A side link of a crawler's camera lift pivots on a pin ahead of the lift's aluminium base. This part holds that pin on the base's left side. All sizes are in mm from the pin's axis.
- Pin: seat 6.02 across, square to the base's side.
- Base: a flat recess, 3 deep, open to the front and below. Its floor starts 8.3 behind the pin. It ends 22.6 behind at its top edge, 6.3 above the pin, and about 37 behind at the deck, 6.4 below.
- The link's mid-plane runs 1.7 inside the plane of that floor and pushes or pulls along the base with up to 0.7 kN.
- A valve head, 11.3 across, sits 18 behind and 11.3 above, and must stay free to unscrew.
- The pin's place sets the camera's level, so it must not creep.
- Wet sewage. 250 a year.

The pin stands 8.3 mm ahead of its support, and the link pulls beside the plate, so bending decides the thickness. In 3 mm sheet the offset is 3.2 mm: 710 N × 3.2 mm over the 9.2 mm of height left at the front screw's hole gives 165 MPa. A 2 mm plate would see about 310 MPa, above the 205 MPa yield of 316.

Stainless 316 stands the sewage. The outline is cut by laser, then tumbled and polished. Pin hole and dowel hole are made in one clamping from the inner face, so their distance holds.

Two M2.5 screws clamp the plate. They pass through 2.9 mm holes and cannot locate it, so a 2.5 mm dowel in a blind hole, 2 mm deep, takes the thrust. The pin is pressed into its 6 mm hole. The rear edge slopes with the recess, and a shallow arc in the top edge clears the valve head by 0.4 mm.

The lower edge lies 6.1 mm below the pin, which leaves a gap of 0.3 mm to the deck. With no gap, a plate cut 0.1 mm too long would hold the base off it.

CAD program (OpenSCAD, mm):

```openscad
/*
Near bracket, the one on the base's left side.

The origin lies 42 behind and 8.1 above the pin's axis, on the plate's inner face: X to the rear, Y up, Z outward from the base.
*/

$fn = 96;
eps = 0.01;

CLEARANCE = 2.9;
DOWEL_D = 2.5;
PIVOT_A = [-42, -8.4];
BASE_BOTTOM = -14.5;
VALVE_AT = [-24, 3.2];
VALVE_D = 11.5;
LINK_T = 3;
PIN_D = 6;
ECCENTRIC = 0.3;
BRACKET_R = 6.3;
BRACKET_TOP = -2.1;
BRACKET_CORNER = -19.7;
BRACKET_TAIL = -5.3;
BRACKET_GAP = 0.3;
BRACKET_SCREWS = [[-29, -6.3], [-13, -11.5]];
BRACKET_DOWEL = [-31.2, -11.3];  // takes the link's thrust
DOWEL_PLAY = 0.05;
DOWEL_HOLE = 2;
PIN_A = [PIVOT_A.x, PIVOT_A.y + ECCENTRIC];

function unit(v) = v / norm(v);

// The arc of radius r that rounds corner p, on the way counterclockwise from a to b.
function corner_arc(a, p, b, r) =
    let (
        u = unit(a - p),
        v = unit(b - p),
        centre = p + (u + v) * r / abs(cross(u, v)),
        start = atan2(-u.y, -u.x) - 90,
        turn = 180 - acos(u * v),
        steps = ceil($fn * turn / 360)
    )
    [for (i = [0 : steps])
        let (angle = start + turn * i / steps)
        centre + r * [cos(angle), sin(angle)]];


// A hole from the inner face.
module bore(at, d, depth) {
    translate([at.x, at.y, -eps])
        cylinder(d = d, h = depth + eps);
}

// A convex polygon, counterclockwise, with rounded corners, one radius for each.
module outline_of(points, radii) {
    n = len(points);
    polygon([
        for (k = [0 : n - 1])
            each corner_arc(points[(k + n - 1) % n], points[k], points[(k + 1) % n], radii[k])
    ]);
}

module bracket_outline() {
    nose = PIVOT_A.x - BRACKET_R;
    foot = BASE_BOTTOM + BRACKET_GAP;  // the foot stays clear of the deck
    tail = BRACKET_TAIL - BRACKET_GAP * (BRACKET_TAIL - BRACKET_CORNER) / (BRACKET_TOP - BASE_BOTTOM);  // keeps the rear edge parallel to the recess
    difference() {
        outline_of(
            [[nose, foot], [tail, foot], [BRACKET_CORNER, BRACKET_TOP], [nose, BRACKET_TOP]],
            [1, 0.5, 1.5, BRACKET_R]
        );
        translate(VALVE_AT)
            circle(r = VALVE_D / 2 + BRACKET_GAP);
    }
}

difference() {
    linear_extrude(height = LINK_T)
        bracket_outline();
    bore(PIN_A, PIN_D, LINK_T + eps);
    for (at = BRACKET_SCREWS)
        bore(at, CLEARANCE, LINK_T + eps);
    bore(BRACKET_DOWEL, DOWEL_D + DOWEL_PLAY, DOWEL_HOLE);
}
```
